Raise a slide table above its linear guides. One spacer sits on each of two rails, which makes 40 a year.

Datum: the centre of the spacer's underside, y along the rail. Two guide blocks lie below, centred at y = ±80, each 42 mm wide and 69 mm long. Each has four M5 threads, 8 mm deep, on a 32 x 32 mm square. The table's underside must be 32 mm above the blocks. It is held by M6 x 30 screws from above at x = ±38, y = ±80, which reach 12 mm below its underside.

Each spacer carries half of a 16 kg table with its trays. If someone presses 100 N on the end of a tray, the nearer spacer takes 220 N in all. Moving mass should stay low, and the table must stay parallel to the rails.

Both faces guide the table, so the spacer is one block of 6061, 100 x 230 x 32 mm, milled from both sides for parallel faces. The 220 N load is trivial for it; screws and flatness set the size.

The width of 100 mm puts the table's M6 threads at x = ±38, outside the guide blocks' screws at ±16. Both sets can then be driven from above, first the spacer and then the table. The M6 threads are 14 mm deep for 12 mm of screw.

The M5 heads sink 13 mm, which leaves 19 mm under them. A stock 25 mm screw then enters the blocks by 6 of their 8 mm.

Between the two groups of screws nothing is loaded, so a 64 x 96 mm window takes out about 0.5 kg of 2 kg.

The part in CadQuery (millimetres):

```python
"""Table spacer."""

import math
import cadquery as cq


def grid(us, vs):
    return [(u, v) for u in us for v in vs]


def both(size, middle=0):
    return [middle - size, middle + size]


PITCH = {2.5: 0.45, 3: 0.5, 4: 0.7, 5: 0.8, 6: 1, 8: 1.25, 10: 1.5, 12: 1.75}
CLEAR = {2.5: 2.9, 3: 3.4, 4: 4.5, 5: 5.5, 6: 6.6, 8: 9}
COUNTERBORE = {3: 6, 4: 8, 5: 10, 6: 11, 8: 15}
DRILL_POINT = 118
BLOCK_20 = (69, 42, 28, 6, (32, 32), 5, 8, 48)
BLOCK_20_HOLES = grid(both(BLOCK_20[4][0] / 2), both(BLOCK_20[4][1] / 2))
Y1_BLOCK_Y = 80
SPACER, SPACER_SCREWS, SPACER_SINK = (100, 230, 32), grid(both(38), both(80)), 13


def pad(size, radius):
    """A rectangle with round corners, extruded from z = 0."""
    return cq.Workplane("XY").box(*size, centered=(True, True, False)).edges("|Z").fillet(radius)


def tap_drill(m):
    return round(m - PITCH[m] + 0.001, 1 if m > 2.5 else 2)


def tapped(m, depth):
    """Blind threads, with the drill's run-out and point."""
    r, end = tap_drill(m) / 2, depth + 2 * PITCH[m]
    tip = end + r / math.tan(math.radians(DRILL_POINT / 2))
    return (
        cq.Workplane("XZ")
        .polyline([(0, 0), (m / 2, 0), (m / 2, -depth), (r, -depth), (r, -end), (0, -tip)])
        .close()
        .revolve(360, (0, 0), (0, 1))
        .val()
    )


SPACER_BLOCK_SCREWS = [(v, y + u) for y in both(Y1_BLOCK_Y) for u, v in BLOCK_20_HOLES]

thread = tapped(6, 14)

result = (
    pad(SPACER, 2)
    .cut(pad((64, 96, SPACER[2]), 10))
    .faces(">Z")
    .workplane(origin=(0, 0, SPACER[2]))
    .pushPoints(SPACER_BLOCK_SCREWS)
    .cboreHole(CLEAR[5], COUNTERBORE[5], SPACER_SINK)
    .faces(">Z")
    .workplane(origin=(0, 0, SPACER[2]))
    .pushPoints(SPACER_SCREWS)
    .cutEach(lambda loc: thread.moved(loc), True)
)
```
